The rear body of a small indoor cart is a plastic skirt below and a plastic shell above. We need the band that joins them round the tail and hangs them on the frame, 200 a year. The body weighs under 3 kg. Sizes are from the cart's centre and the floor.

- Outside line: straight sides at y ±252 from x 90, corners of radius 118 about x 260.6, y ±134, and an end of radius 411.
- Skirt: 4 mm thick, flush with that line, top edge at z 108.
- Shell: 3 mm thick, bottom edge at z 130, leaning in 3°.
- Eight steel brackets stand behind, with flat faces 24 mm wide, whose edges lie 6.7 mm inside the outside line: at x 112 on each side, 10° round each corner, and at 8.5° and 24° each side of the tail's middle. Each has two M4 threads, 14 mm apart, at z 118.
- Screw heads must not stand out, and the holes must allow for a hand-fitted body.

The section is the same all the way round, so it is an extruded tee in 6063, rolled to the plan. The tee's 22 mm face fills the gap between skirt and shell and lies flush with the skirt. Behind it, 2.5 mm flanges run 10 mm up and 10 mm down as bonding faces for both plastics. At 6.7 mm overall, its back meets the brackets.

Sixteen pockets, 12 mm high and 2.5 mm deep, are milled after rolling. An M4 button head is 2.2 mm high, so it doesn't stand out, and 4.2 mm of metal remains under it. The pockets end in a 5 mm radius.

The holes are 5.5 mm for M4 screws, so the body can shift 0.75 mm each way before it is tightened. The pockets' upper and lower mouths are broken 0.3 mm, and so are the back edges of the flanges.

The part in CadQuery (millimetres):

```python
"""Tail rail."""

import math
import cadquery as cq

END_R, HALF_W, CORNER_R = 393, 234, 100
CORNER_Y = HALF_W - CORNER_R
CORNER_X = math.sqrt((END_R - CORNER_R) ** 2 - CORNER_Y**2)
END_ANGLE = math.degrees(math.atan2(CORNER_Y, CORNER_X))
WAIST_Z = 108
SHELL_Z = 130
TOP_Z = 257
SKIRT_OUT = 18
SKIRT_T = 4
RIB_T = 2.5
BOND = 0.2
EDGE_BREAK = 0.3  # of metal edges that a hand meets: cut where a machine can hold the piece, else brushed by hand before coating
LAP = 10  # rails and panels reach this far behind their neighbours
BACK_OUT = SKIRT_OUT - SKIRT_T - BOND
INNER_OUT = BACK_OUT - RIB_T
RAIL_X = 90
RAIL_H = SHELL_Z - WAIST_Z
PAD_Z, PAD_PITCH, PAD_X, PAD_CORNER_ANGLE, PAD_END_ANGLES = 118, 14, 112, 10, (8.5, 24)
PAD_POCKET, PAD_END_R = (8, 12, 2.5), 5  # flat length, height and depth of the pocket round each waist screw; the radius of its ends, which leave a rib between a pair
CLEAR = {3: 3.4, 4: 4.5, 5: 5.5, 6: 6.6, 8: 9}
SIDES = (-1, 1)


def facing(angle, radius, z, centre=(0, 0)):
    """An upright plane that looks away from centre; its y points up."""
    c, s = math.cos(math.radians(angle)), math.sin(math.radians(angle))
    return cq.Plane((centre[0] + radius * c, centre[1] + radius * s, z), (-s, c, 0), (c, s, 0))


def plan(out, z=0):
    """The outline of the chassis, from the front of the rail to the tail."""
    big, small, side = END_R + out, CORNER_R + out, HALF_W + out
    x, y = big * math.cos(math.radians(END_ANGLE)), big * math.sin(math.radians(END_ANGLE))
    middle = math.radians((90 + END_ANGLE) / 2)
    mx, my = CORNER_X + small * math.cos(middle), CORNER_Y + small * math.sin(middle)
    return (
        cq.Workplane("XY", origin=(0, 0, z))
        .moveTo(RAIL_X, -side)
        .lineTo(CORNER_X, -side)
        .threePointArc((mx, -my), (x, -y))
        .threePointArc((big, 0), (x, y))
        .threePointArc((mx, my), (CORNER_X, side))
        .lineTo(RAIL_X, side)
        .close()
    )


def pad(side, kind):
    """The seat of a pair of waist screws: on a side, on a corner, or at an angle on the tail."""
    if kind == "side":
        angle, radius, centre = 90 * side, HALF_W, (PAD_X, 0)
    elif kind == "corner":
        angle, radius, centre = side * (90 - PAD_CORNER_ANGLE), CORNER_R, (CORNER_X, side * CORNER_Y)
    else:
        angle, radius, centre = side * kind, END_R, (0, 0)
    return facing(angle, radius + SKIRT_OUT - PAD_POCKET[2], PAD_Z, centre)


seats = [pad(side, kind) for side in SIDES for kind in ("side", "corner", *PAD_END_ANGLES)]
screws = [(s * PAD_PITCH / 2, 0) for s in SIDES]

rail = (
    plan(SKIRT_OUT, WAIST_Z)
    .extrude(RAIL_H)
    .union(plan(BACK_OUT, WAIST_Z - LAP).extrude(RAIL_H + 2 * LAP))
    .cut(plan(INNER_OUT).extrude(TOP_Z))
)

# break the inner edges, top and bottom
mid_wall = INNER_OUT + RIB_T / 2
inside = cq.selectors.BoxSelector(
    (0, -HALF_W - mid_wall, 0), (END_R + mid_wall, HALF_W + mid_wall, TOP_Z), boundingbox=True
)
rail = rail.faces("<Z or >Z").edges(inside).chamfer(EDGE_BREAK)

# pockets round the waist screws
for seat in seats:
    level = cq.Plane(seat.toWorldCoords((0, 0, PAD_END_R)), seat.xDir, (0, 0, 1))
    left, right = [
        cq.Workplane(level)
        .center(*screw)
        .slot2D(PAD_POCKET[0] + 2 * PAD_END_R, 2 * PAD_END_R)
        .extrude(PAD_POCKET[1] / 2, both=True)
        for screw in screws
    ]
    rail = rail.cut(left.union(right))

# the long upper and lower edges of the pocket mouths
rail = (
    rail.edges()
    .filter(
        lambda e: abs(abs(e.Center().z - PAD_Z) - PAD_POCKET[1] / 2) < 0.01 and e.Length() > PAD_PITCH
    )
    .chamfer(EDGE_BREAK)
)

for seat in seats:
    rail = rail.cut(cq.Workplane(seat).pushPoints(screws).circle(CLEAR[5] / 2).extrude(-LAP))

result = rail
```
